Please design the axle for a 110 mm robot wheel that runs between the two legs of a fork. It stands still; the wheel turns on it.

Measure from the wheel's middle plane, plus toward the gear side. The wheel's two bearings have a 10 mm bore, and their inner rings lie at −13 to −5 and +7 to +15 mm. The plus leg has a 15 mm bore from +27 mm to a 20 mm spot face at +45.5 mm. The minus leg starts at −16 mm. It is slit and clamps a split sleeve, 10 mm in bore, that reaches from −44 to −13 mm and presses on the inner ring.

The axle must hold the outer face of the plus bearing at +15 mm, because that sets the mesh of a bevel gear on the wheel. The wheel carries up to 2.1 kN on a hard bump. It must come out for a wheel change. We build 100 a year, for indoor use.

The mesh depends on one length, from the spot face to the bearing: 45.5 − 15 = 30.5 mm. The axle carries it between a flange and a shoulder, and all diameters are turned in one chucking.

The flange is 19 mm across and 2 mm thick, and lies in the 20 mm spot face. Behind it a 14.98 mm head fills the leg's bore and ends in the shoulder at +15 mm. From there a 9.99 mm body runs through both bearings and the sleeve to −44 mm. Once the clamp is loose, the axle draws out from the plus side.

For strength I take the leg faces as supports, 43 mm apart. The plus leg then carries 0.78 kN, which gives 0.78 × 16 = 12.5 N m at the plus bearing, or 128 MPa in the 10 mm section. Stainless 303 takes that, turns easily and needs no coating.

The model, in CadQuery:

```python
"""Axle."""

import cadquery as cq

BEARINGS = {"6919": (95, 130, 18, 105), "6000": (10, 26, 8, 15.1), "6900": (10, 22, 6, 13.8), "6801": (12, 21, 5, 14.9)}  # bore, outside, width, inner ring
LEAD_IN = 0.5
AXLE_D = 15
AXLE_END = 44
AXLE_PLAY = 0.02
AXLE_DATUM = 45.5
AXLE_FLANGE = 19
AXLE_FLANGE_T = 2
BEVEL_FRONT = 15


head, body, end = (AXLE_D - AXLE_PLAY) / 2, BEARINGS["6000"][0] / 2 - 0.005, AXLE_DATUM + AXLE_FLANGE_T
axle = (
    cq.Workplane("XZ")
    .polyline([
        (0, -AXLE_END),
        (body - LEAD_IN, -AXLE_END),
        (body, -AXLE_END + LEAD_IN),
        (body, BEVEL_FRONT),
        (head, BEVEL_FRONT),
        (head, AXLE_DATUM),
        (AXLE_FLANGE / 2, AXLE_DATUM),
        (AXLE_FLANGE / 2, end - LEAD_IN),
        (AXLE_FLANGE / 2 - LEAD_IN, end),
        (0, end),
    ])
    .close()
    .revolve(360, (0, 0, 0), (0, 1, 0))
)

result = axle
```
